Inside a robot's connector box, the cable harness must be held so that a tug never reaches the contacts. This bracket joins the harness clamp to the box wall.

- Datum: the plane of two bosses on the wall, and the midline between them.
- Bosses: M8 threads, 56 mm apart.
- Clamp: foot 86 × 30 mm, its long side parallel to the line of the bosses. It is held by two M6 screws 66 mm apart, in a row 56 mm out from the plane of the bosses.
- The clamp's foot lies in a plane square to the wall, 33 mm from the line of the bosses. The harness runs 30 mm beyond that plane, square to the wall.
- Load: a pull of 200 N along the harness.
- Dry, closed box; 2,000 a year.

Two faces at right angles call for one bend, so this is an angle, laser-cut from 6 mm S235 and folded. No tooling is needed.

The 200 N pull acts 63 mm from the boss screws, which makes 12.6 N m. Across their row, 92 mm of sheet less two 9 mm holes leaves a section modulus of 74 × 6² / 6 = 444 mm³, so the steel bears 28 MPa.

The thickness also gives the M6 screws a full diameter of thread, tapped straight into the sheet, so no loose nuts are needed inside the box. The 92 mm width leaves 3 mm beside each end of the clamp. The long leg reaches 74 mm from the plane of the bosses and carries the whole foot, well clear of the bend. Powder coating finishes it.

The part in OpenSCAD (millimetres):

```openscad
// Trunk bracket. x = 0 is the plane of the bosses, and y = 0 the midline between them.
// Their line lies at z = 30, and the clamp's foot on the underside of the long leg, at z = -3.

$fn = 96;
eps = 0.01;

CLEAR_M8 = 9;
CLAMP_SCREWS = [-33, 33];
TRUNK_BOLTS = [[30, -28], [30, 28]];  // z, y
TRUNK_SEAT = [56, 0, -3];

// A sheet piece: its middle line in x and z, its width along y
line = [[3, 40], [3, 0], [74, 0]];
width = 92;
thickness = 6;
half = thickness / 2;
bend_radius = thickness * (thickness > 4 ? 1.5 : 1);

tap_d = 6;

// A quarter bend, from the upright leg to the long leg
function bend(r) =
    let (centre = line[1] + [1, 1] * (half + bend_radius), steps = $fn / 4)
    [for (i = [0 : steps]) centre + r * [cos(180 + 90 * i / steps), sin(180 + 90 * i / steps)]];

function reversed(points) = [for (i = [len(points) - 1 : -1 : 0]) points[i]];

module sheet() {
    rotate([90, 0, 0])
        linear_extrude(height = width, center = true)
            polygon(concat(
                [line[0] - [half, 0]],
                bend(bend_radius + thickness),
                [line[2] - [0, half], line[2] + [0, half]],
                reversed(bend(bend_radius)),
                [line[0] + [half, 0]]
            ));
}

difference() {
    sheet();

    // trunk bolts
    for (p = TRUNK_BOLTS)
        translate([line[0][0] - half - eps, p[1], p[0]])
            rotate([0, 90, 0])
                cylinder(d = CLEAR_M8, h = thickness + 2 * eps);

    // tapped holes for the clamp's screws
    for (s = CLAMP_SCREWS)
        translate(TRUNK_SEAT + [0, s, -eps])
            cylinder(d = tap_d, h = thickness + 2 * eps);
}
```
